A pair of these, facing each other, holds a coffee flask by its 33 mm glass neck; that makes 100,000 a year. Measured from the neck's axis along the supporting arm, each turns on a vertical 3 mm rivet at 29.5 mm, shared with its partner and passing through a 5 mm flat tongue, and a cone of 18 degrees a side, 10.6 mm across at 38 mm and 13.2 mm at 42 mm, pushes each tail outward with about 210 N to close the pair, its flange face standing at 43.5 mm. At 22 mm a spring 4 mm across and 14.3 mm long pushes the two apart; the flask's 37 mm lip rests 8.5 mm above the arm's centreline with up to 26 N on the pair, and the neck must leave on the side away from the arm.

Since the pair shares one rivet, I make one shape that fits both sides. Its two ears lie 2.65 and 4.3 mm from the centreline, so a second jaw, turned over, interleaves with the first. One press tool then makes all 100,000.

It is pressed from 1.5 mm stainless 304 strip. The band follows the 33 mm neck and is 17 mm high, so its upper edge carries the lip. Closed, the pair narrows to 26 mm in front of the neck, which traps it, and the tips flare outward to guide it in.

The tail is a lever: 210 N at about 10.5 mm from the rivet becomes 210 × 10.5 / 29.5 = 75 N at the neck. From 38 mm on, the tail is pressed to the cone's own shape, so it bears on a surface and not on an edge. It ends at 42 mm, leaving 1.5 mm before the flange for a thinner neck. A round cup holds the spring. Two ribs, pressed 0.9 mm outward, stiffen the band away from the glass.

The part in CadQuery (millimetres):

```python
"""Jaw."""

import math
import cadquery as cq

NECK_R = 16.5
JAW_T, BAND_H, BAND_END, FLARE_R, FLARE, ROOT_R = 1.5, 17, 123, 5, 68, 6
RIB_Z, RIB_R, RIB_H, RIB_FROM, RIB_ARC = 4, 2, 0.9, 30, 74
TAIL_Y, TAIL_END_X, RIDGE_R = 5.9, 42, 2
TAIL_EDGE = [(20, BAND_H / 2, 6), (28, 6.1, 12), (34, 6.1, 12), (TAIL_END_X, 4.5, 0.8)]  # level where it carries the ears
PIVOT_X, PIVOT_HOLE, TONGUE_T, EAR_R, EAR_PLAY = 29.5, 3.1, 5, 4, 0.15  # the ears swing on a flat tongue at the arm's tip
EAR_LOW = TONGUE_T / 2 + EAR_PLAY
EAR_HIGH = EAR_LOW + JAW_T + EAR_PLAY  # one ear stands further out, so that two like jaws interleave
OPENER_X = 22
CUP_Y = 5.5
CUP_R = 2.6
THUMB_X = 43.5
CONE_L, CONE_ROOT_D, CONE_TIP_D = 8.5, 14.2, 8.6  # it spreads the tails and so shuts the jaws
CONE_SLOPE = (CONE_ROOT_D - CONE_TIP_D) / 2 / CONE_L
SEAT_X = 38  # from here on, each tail is pressed to the cone's shape


def outline(corners):
    """A sketch through corners (u, v) or (u, v, radius)."""
    points = [cq.Vector(c[0], c[1]) for c in corners]
    sketch = cq.Sketch().face(cq.Wire.makePolygon(points, close=True))
    for u, v, radius in (c for c in corners if len(c) == 3):
        sketch = sketch.vertices(cq.selectors.NearestToPointSelector((u, v, 0))).fillet(radius).reset()
    return sketch


def parallel(corners, gap):
    """The run of corners that lies gap to the left of these."""
    points = [cq.Vector(c[0], c[1]) for c in corners]
    directions = [(b - a).normalized() for a, b in zip(points, points[1:])]
    normals = [cq.Vector(-d.y, d.x) for d in directions]
    moved = []
    for corner, point, a, b in zip(corners, points, normals[:1] + normals, normals + normals[-1:]):
        point = point + (a + b) * (gap / (1 + a.dot(b)))
        moved.append((point.x, point.y, *(r - math.copysign(gap, a.cross(b).z) for r in corner[2:])))
    return moved


def polar(centre, r, angle):
    """The point at r and angle (degrees) from centre."""
    return centre + cq.Vector(r * math.cos(math.radians(angle)), r * math.sin(math.radians(angle)))


def cone_r(x):
    return CONE_ROOT_D / 2 - (THUMB_X - x) * CONE_SLOPE


def trough(ends, t):
    """Half a cone about X through two points (x, r), grown by t and carried straight back."""
    line = parallel(ends, t)
    back = cq.Workplane("XZ").polyline(line + [(x, -r) for x, r in line[::-1]]).close().extrude(2 * EAR_R)
    return (
        cq.Workplane("XZ")
        .polyline(line + [(x, 0) for x, r in line[::-1]])
        .close()
        .revolve(180, (0, 0), (-1, 0))
        .union(back)
    )


def jaw_form(t):
    """All that lies within a jaw's inner face, grown by t; the neck's axis is the origin."""
    band_r, tail_y, back, end = NECK_R + t, TAIL_Y + t, -2 * EAR_R, TAIL_END_X + 4
    neck = cq.Vector(0, 0)
    root = cq.Vector(math.sqrt((NECK_R + ROOT_R) ** 2 - (TAIL_Y + ROOT_R) ** 2), TAIL_Y + ROOT_R)

    # the tail is a tapering channel
    waist, run, flare_z = PIVOT_X - EAR_R - 1, 10, 20
    edge = [(waist - run, flare_z), (waist, EAR_HIGH, 3), (end + 5, EAR_HIGH), (end + 5, -EAR_LOW), (waist, -EAR_LOW, 3), (waist - run, -flare_z)]
    tail_span = cq.Workplane("YZ", origin=(root.x, 0, 0)).rect(4 * NECK_R, 4 * NECK_R).extrude(end - root.x)
    narrowing = trough([(SEAT_X + dx, cone_r(SEAT_X) - dx / 2) for dx in (-30, 6)], t)
    seat = trough([(x, cone_r(x)) for x in (THUMB_X - CONE_L, end + 2)], t)
    form = (
        cq.Workplane("XZ", origin=(0, tail_y, 0))
        .placeSketch(outline(parallel(edge, t)))
        .extrude(tail_y - back)
        .faces(">Y")
        .edges()
        .fillet(JAW_T + t)
        .intersect(tail_span)
        .intersect(narrowing)  # it narrows into the seat
        .union(seat.intersect(tail_span))  # the seat lies on the cone, each side of the ridge
    )

    # band with a flared tip
    start = math.degrees(math.atan2(root.y, root.x))
    flare_centre = polar(neck, NECK_R + FLARE_R, BAND_END)
    flare_end = polar(flare_centre, FLARE_R - t, BAND_END + 180 - FLARE)
    tip = polar(flare_end, 4, BAND_END + 90 - FLARE)
    band = (
        cq.Workplane("XY", origin=(0, 0, -BAND_H))
        .moveTo(root.x, tail_y)
        .threePointArc(polar(root, ROOT_R - t, 225 + start / 2), polar(neck, band_r, start))
        .threePointArc(polar(neck, band_r, (start + BAND_END) / 2), polar(neck, band_r, BAND_END))
        .threePointArc(polar(flare_centre, FLARE_R - t, BAND_END + 180 - FLARE / 2), flare_end)
        .lineTo(tip.x, tip.y)
        .lineTo(tip.x, back)
        .lineTo(root.x, back)
        .close()
        .extrude(2 * BAND_H)
    )
    form = form.union(band)

    # ridge along the tail
    ridge_r = RIDGE_R + t
    form = form.union(
        cq.Workplane("YZ").moveTo(TAIL_Y / 2, 0).slot2D(TAIL_Y + 2 * ridge_r, 2 * ridge_r).extrude(end)
    )

    # cup for the spring
    form = form.union(cq.Workplane("XY", origin=(OPENER_X, CUP_Y, 0)).sphere(CUP_R + t))

    rib_at = NECK_R + RIB_H - RIB_R
    for z in (-RIB_Z, RIB_Z):
        rib = cq.Workplane("XZ").moveTo(rib_at, z).circle(RIB_R + t).revolve(RIB_ARC, (0, 0), (0, 1))
        form = form.union(rib.rotate((0, 0, 0), (0, 0, 1), RIB_FROM))
        ball = cq.Workplane("XZ", origin=(rib_at, 0, z)).sphere(RIB_R + t)
        for angle in (RIB_FROM, RIB_FROM + RIB_ARC):
            form = form.union(ball.rotate((0, 0, 0), (0, 0, 1), angle))
    return form


tip_x, lip_y = -15, TAIL_Y - JAW_T
edge = [(tip_x, BAND_H / 2, 1), *TAIL_EDGE]
side = (
    cq.Workplane("XZ", origin=(0, 2 * NECK_R, 0))
    .placeSketch(outline(edge + [(x, -z, *r) for x, z, *r in edge[::-1]]))
    .extrude(4 * NECK_R)
)

# the channel's sides are cut back to two ears
base = cq.Workplane("XY", origin=(0, 0, -BAND_H))
ears = (
    base.moveTo(0, lip_y + NECK_R)
    .rect(3 * TAIL_END_X, 2 * NECK_R)
    .extrude(2 * BAND_H)
    .union(
        cq.Workplane("XY", origin=(PIVOT_X, lip_y, -BAND_H))
        .slot2D(2 * (lip_y + EAR_R), 2 * EAR_R, 90)
        .extrude(2 * BAND_H)
    )
    .cut(
        cq.Workplane("XY", origin=(PIVOT_X, 0, -BAND_H))
        .circle(PIVOT_HOLE / 2)
        .extrude(2 * BAND_H)
    )
)

result = jaw_form(JAW_T).cut(jaw_form(0)).intersect(side).intersect(ears)
```
